- One piece with two jobs at the blind end of an air cylinder: clamp the piston on its rod, and plug a lip seal to cushion the in-stroke.
- Datum: the face that presses on the piston; distances run away from it.
- Rod: 13.96 pilot up to 2.5, with a lead-in that tapers to 12.96 at 4, then M12 x 1.25 from 6.65 to its end at 20.15.
- A bumper, 3 thick with a 20 mm hole, lies against the piston and must stay there.
- Seal for a 22 mm plug, lips at about 5 with the rod in; cushion the last 18.
- The cap's pocket is 22.2 across at its end, with its floor at 28.5.
- Tightened with 25 N m; at 10 bar the piston pulls on it with 1,649 N.
- 5,000 a year.

The thread decides the material. 25 N m on M12 clamps with about 25 / (0.2 × 0.012) = 10 kN, six times the air's pull, and steel holds that over one diameter of engagement. Free-cutting bar turns easily; zinc plating keeps rust away.

Outside, the nut is a 22 mm plug up to 23.5, then tapers to 20.6 at 26, which clears the pocket's floor by 2.5. A neck of 20 over the first 3 holds the bumper, and the step traps it.

No spanner can grip a sealing surface, so the drive is a 12 mm hexagon socket in the end, 5.5 deep. Its floor is at 20.5, just beyond the rod's end. At the mouth a 14 bore, 5 deep, centres the nut on the rod's pilot, so that the plug meets its seal squarely.

CAD program (CadQuery, mm):

```python
"""Cushion nut."""

import math

import cadquery as cq

LEAD = 0.5  # lead-in chamfers
SLIP = 0.04  # clearance for the key, added at each flat of the socket
BUMPER_T = 3
PLUG_D, PLUG_L, PLUG_NECK = 22, 26, 20  # the cushions act over the last 18.5
PLUG_TIP, PLUG_LEAD = 20.6, 2.5
STUB_D = 14
NUT_THREAD = 12
NUT_PILOT_ROOM = 5
NUT_KEY = 12
NUT_KEY_DEPTH = 5.5


def half_section(*points):
    """Half of a round piece's section, from (diameter, z) corners."""
    return cq.Workplane("XZ").polyline([(d / 2, z) for d, z in points]).close()


PLUG_OUTSIDE = [(PLUG_NECK, 0), (PLUG_NECK, BUMPER_T), (PLUG_D, BUMPER_T), (PLUG_D, PLUG_L - PLUG_LEAD), (PLUG_TIP, PLUG_L)]
NUT_MOUTH = [(STUB_D + 2 * LEAD, 0), (STUB_D, LEAD), (STUB_D, NUT_PILOT_ROOM), (NUT_THREAD, NUT_PILOT_ROOM)]

nut = (
    half_section(*reversed(NUT_MOUTH), *PLUG_OUTSIDE, (NUT_THREAD, PLUG_L))
    .revolve(360, (0, 0, 0), (0, 1, 0))
)
socket = (
    cq.Workplane("XY", origin=(0, 0, PLUG_L))
    .polygon(6, (NUT_KEY + 2 * SLIP) / math.cos(math.pi / 6))
    .extrude(-NUT_KEY_DEPTH)
)

result = nut.cut(socket)
```
